Two parallel aluminium beams stick out from a robot's carriage, and slides run along them. Their free ends need tying together and closing off.

- Datum: midway between the beams, at their underside.
- The beams' outer faces are at ±140 mm, and their outer corners, top and bottom, are rounded to 2 mm. The outermost 12 mm of each beam is solid and 85 mm high. Inside that, each is a hollow box reaching in to ±90 mm and 46 mm high.
- It carries up to 200 N vertically from one beam to the other when a slide loads them unequally.
- A slide stops 5 mm short of the beams' ends, and part of its drive passes over them. Stay below 90 mm.
- The end moves about 1.65 m above the floor, at face height, so it must have no sharp edges and no projecting screws.
- 300 a year.

At face height this is a nose as much as a tie, and that sets its thickness. I mill it from a 6061 block, 280 × 85 × 25 mm, flush with the beams' sides, top and underside and 5 mm below the drive's limit.

The beams offer most metal for a thread in their solid outer 12 mm, so four M5 screws sit at ±133.5 mm, at heights of 14 and 71 mm. The heads go 13 mm deep into counterbores, with 12 mm of metal left under them. The outer edge is rounded to 1 mm and the corners to 2 mm.

Sharp edges set these radii. The beams' corners are rounded to only 2 mm, so their cut ends would stand 1.7 mm proud of a plate with 6 mm corners. A 5 mm rounding can't run round a 2 mm corner without leaving a ridge, and the counterbores would run 3.25 mm into it, which would leave a rim of about 50° on a wall of 1.75 mm. The counterbores' rims and the plate's rear edges are broken by 0.5 mm, all the way round. The broken rims end 0.25 mm short of the 1 mm rounding; one of 1.5 mm would run into them. The break at the rear bares the beams' cut outer edges, so I ask the beams' designer to break those by 0.5 mm too.

Strength is no issue: 200 N on half the width gives 27 N m in the plate's plane, about 1 MPa. Aluminium keeps this mass low, as it rides at the very end of a cantilever. It is coated for the dry hall.

The part in CadQuery (millimetres):

```python
"""End plate. x and z count from the brief's datum; the beams end at y = -1040, and the plate lies beyond, toward -y."""

import cadquery as cq

CROSS_X1 = 140
CROSS_H = 85
CROSS_Y0 = -1040
END_PLATE_T = 25
CLEAR = {3: 3.4, 4: 4.5, 5: 5.5, 6: 6.6, 8: 9, 10: 11, 12: 13.5, 16: 17.5}
COUNTERBORE = {4: 8, 5: 9.5, 6: 11, 8: 14}

plate = (
    cq.Workplane("XZ", origin=(0, CROSS_Y0, CROSS_H / 2))
    .rect(2 * CROSS_X1, CROSS_H)
    .extrude(END_PLATE_T)
    .edges("|Y")
    .fillet(2)  # corners like the beams'
    .faces("<Y")
    .edges()
    .fillet(1)  # stays clear of the counterbores' broken rims
    .faces(">Y")
    .edges()
    .chamfer(0.5)
)

# M5 x 25 screws, all set with thread-locker: their heads bear on 12 mm of the plate
plate = (
    plate.faces("<Y")
    .workplane(centerOption="CenterOfBoundBox")
    .rarray(2 * (CROSS_X1 - 6.5), CROSS_H - 2 * 14, 2, 2)
    .cboreHole(CLEAR[5], COUNTERBORE[5], END_PLATE_T - 12)
)

plate = plate.faces("<Y").edges(cq.selectors.RadiusNthSelector(-1)).chamfer(0.5)  # rims of the counterbores

result = plate
```
